- Holds a toy missile against its launch spring until a button is pressed 2.5 mm down.
- Datum: the missile's axis, at the latch's mid-plane.
- Missile: 6 mm shaft, neck 3.4 mm in diameter and 3 mm long, tapered tail. It pushes forward with about 4 N, and is loaded from the front without touching the button.
- Guides: two upright channels 2.7 mm wide, out to 9.5 mm each side, from 9.5 mm below the axis to 4 mm above.
- Return spring: 3.8 mm inside. Its top must lie 7 mm below the axis.
- Button: a socket 10.2 × 2.6 mm, from 10.9 to 18.9 mm above the axis. It stands on the latch alone, and a child may press with 40 N. Its top reaches from 3 mm in front of the latch's mid-plane to 20 mm behind it, so the middle of a fingertip may press 15 mm behind. An opening in the roof, 16 mm above the axis, keeps the button from tipping.
- 200,000 a year.

The missile has to pass through the latch, so this is a flat plate with an eye in it. The plate is 2.4 mm thick and 18.6 mm wide, to run in both channels.

At rest the eye's lower edge is 1.7 mm below the axis. It rises into the neck from below and stands 1.3 mm up in front of the shaft's shoulder. Pressed 2.5 mm, the edge drops 1.2 mm clear of the shaft. The eye is 7.6 mm high, so its top then still clears the missile by 0.4 mm.

A 45° ramp on the front of that edge lets the tapered tail push the latch down, so loading needs no button. The back of the edge stays square to hold the shoulder.

A tongue 10 mm wide fills the button's socket to its ceiling. A hard press runs down the plate and ends on the channels' floors. A small spigot centres the spring.

A press on the button's tail also bends the plate, by 40 N × 15 mm = 600 N mm. The roof's opening and the channels' lower ends, 25.5 mm apart, hold against this with 23.5 N each. At the socket's mouth, 17.9 mm above the floors, the tongue then bears 421 N mm. Its section modulus is 10 × 2.4² / 6 = 9.6 mm³, so the stress is 44 MPa. Acetal yields at 60 MPa or more, so the tongue holds.

The latch slides dry, so it is acetal. As a flat plate it injection moulds with no side cores.

CAD program (CadQuery, mm):

```python
"""Latch. The missile runs through its eye, whose lower edge rises into the missile's neck; a ramp leads the tail in.

The missile's axis runs along y at x = 0, z = 250 (BORE_Z); y = 0 is the latch's mid-plane, -y is the front and z points up.
"""

import cadquery as cq

BORE_Z = 250
BUTTON_TOP = 271
BUTTON_TRAVEL = 2.5
MISSILE_D = 6
NECK_D = 3.4
LATCH_T = 2.4
LATCH_FOOT = 243
LATCH_HALF = 5


def both(half):
    """A symmetric outline from its right half."""
    return [*half, *((-x, z) for x, z in reversed(half))]


top, edge = BUTTON_TOP - 2.1, BORE_Z - NECK_D / 2
eye_top = BORE_Z + MISSILE_D / 2 + BUTTON_TRAVEL + 0.4

latch = (
    cq.Workplane("XZ")
    .polyline(both([(1.1, LATCH_FOOT - 3), (1.3, LATCH_FOOT), (9.3, LATCH_FOOT), (9.3, 256), (LATCH_HALF, 259), (LATCH_HALF, top)]))
    .close()
    .extrude(LATCH_T / 2, both=True)
)
eye = (
    cq.Workplane("XY", origin=(0, 0, (edge + eye_top) / 2))
    .box(6.8, 4, eye_top - edge)
    .edges("|Y")
    .fillet(1)
)
ramp = (
    cq.Workplane("YZ")
    .polyline([(-LATCH_T / 2 - 0.1, edge - 1.5), (1.2, edge + 1), (-LATCH_T / 2 - 0.1, edge + 1)])
    .close()
    .extrude(2.4, both=True)
)

result = latch.cut(eye).cut(ramp)
```
